- Takes the play out of a linear guide with two ball blocks: it lets a fitter push the front block rearward, evenly, by up to 0.3 mm.
- Datum: the middle of the front block's front face, at its top edge. The block is 68 mm long and 22 mm high.
- A plate lies on the block and reaches forward over this part. It has countersunk holes for M3 screws, 28 mm to each side and 6 mm in front of the face.
- The fitter works from the front with a hex key.
- Once set, the block is locked by its own screws, so this part carries only the setting force.
- The deck is 29 mm below the plate.
- One in each machine; 60 machines a year.

A push at one point would turn the block on its shaft, so I want two, well apart. The part is a plain bar hung under the plate, with a jack screw near each end.

I saw it from 10 × 12 mm aluminium bar to the block's 68 mm. Hung from the given holes, it stands 1 mm off the face. The screws can then do their 0.3 mm, and the bar never touches the block itself.

The jack threads are M4, 18 mm to each side and 7 mm below the plate, well within the face they press on. They run through the full 10 mm, so a set screw enters from the front.

The M3 threads that hold the bar run through its height at 28 mm. That is 10 mm beyond the jack screws, so the crossing holes stay 6.5 mm apart. Aluminium is enough, as nothing slides on it and the load ends once the block is locked.

The part in build123d (millimetres):

```python
"""Gib. Hangs under the carriage plate, in front of the front ball block.

The origin is the middle of its top face, 6 mm in front of the brief's datum; y points to the rear, z up."""

from math import radians, tan
from build123d import *

UP = (0, 0, 1)
DOWN = (0, 0, -1)
FRONT = (0, -1, 0)
STAND, HANG = (Align.CENTER, Align.CENTER, Align.MIN), (Align.CENTER, Align.CENTER, Align.MAX)
SIDES = (-1, 1)
PITCH = {2: 0.4, 2.5: 0.45, 3: 0.5, 4: 0.7, 5: 0.8, 6: 1, 8: 1}  # M8 is the fine thread
DRILL_POINT = 140
BALL_BLOCK = 68
GIB = (10, 12)
GIB_SCREW_X = 28
JACK_X = 18
JACK_Z = -7
GIB_SCREWS = [(s * GIB_SCREW_X, 0) for s in SIDES]


def at(point, out=UP):
    """The place of a hole or screw in a face that looks along out."""
    return Plane(point, z_dir=out).location


def level(points, z, origin=(0, 0)):
    return [(origin[0] + x, origin[1] + y, z) for x, y in points]


def holes(points, out, d, depth, point=False, sink=None):
    """Holes from a face; point: a blind hole ends in the drill's cone; sink: the diameter of a 90 degree mouth."""
    with Locations(*[at(p, out) for p in points]):
        Cylinder(d / 2, depth, align=HANG, mode=Mode.SUBTRACT)
        if point:
            with Locations(at((0, 0, -depth), DOWN)):
                Cone(d / 2, 0, d / 2 / tan(radians(DRILL_POINT / 2)), align=STAND, mode=Mode.SUBTRACT)
        if sink:
            Cone(d / 2, sink / 2, (sink - d) / 2, align=HANG, mode=Mode.SUBTRACT)


def tapped(points, out, size, depth, blind=True):
    holes(points, out, size, depth)
    if blind:
        holes(points, out, size - PITCH[size], depth + 3 * PITCH[size], point=True)


with BuildPart() as gib:
    Box(BALL_BLOCK, *GIB, align=HANG)
    tapped(level(GIB_SCREWS, 0), UP, 3, GIB[1], blind=False)
    tapped([(s * JACK_X, -GIB[0] / 2, JACK_Z) for s in SIDES], FRONT, 4, GIB[0], blind=False)

result = gib.part
```
